A photocell stand beside a pallet conveyor needs a base on a concrete floor. From the stand's centre, its two feet lie 120 mm to either side; each is 30 wide, 154 long and 12 thick. M8 x 20 screws go down through them on a grid of 240 x 130. Two rods of 30 diameter pass overhead, 34 to each side of the centreline, with 110 free beneath them. The stand weighs 4 kg, and a passing foot may push it with 200 N at rod height. M12 floor anchors are usual here. One stand goes with each machine, 24 a year.

The floor is rough and anchor holes wander, so the stand gets a plate that is anchored first and takes the stand afterwards. Nobody can then reach underneath, so the four M8 holes are threaded. At 9.53 mm thick, the plate takes the 8 of screw that the feet leave over.

It measures 300 x 170, which puts a margin of 8 beyond the feet's ends. Two anchor holes of 13.5 sit on the centreline, 70 from the middle. There they clear the feet, and a socket still reaches them between the rods.

A kick of 200 N at about 135 high tips the plate with 27 Nm. Over the 85 from anchors to edge this is 320 N, little for two M12 anchors. The plate is laser-cut, drilled, tapped and painted.

CAD program (OpenSCAD, mm):

```openscad
// Sensor stand plate.

$fn = 96;

T10 = 9.53;
CLEAR_12 = 13.5;  // ISO 273, medium
SENSOR_STAND_GRID = [240, 130];

size = [SENSOR_STAND_GRID[0] + 60, SENSOR_STAND_GRID[1] + 40];
thickness = T10;
radius = 3;
grid_hole = 8;
centre_hole_x = 70;

module grid(size) {
    for (i = [-1, 1], j = [-1, 1])
        translate([i * size[0] / 2, j * size[1] / 2])
            children();
}

// The children, and the same turned half round.
module both_ends() {
    for (angle = [0, 180])
        rotate(angle)
            children();
}

linear_extrude(height = thickness)
    difference() {
        offset(r = radius)
            square([size[0] - 2 * radius, size[1] - 2 * radius], center = true);
        grid(SENSOR_STAND_GRID)
            circle(d = grid_hole);
        both_ends()
            translate([centre_hole_x, 0])
                circle(d = CLEAR_12);
    }
```
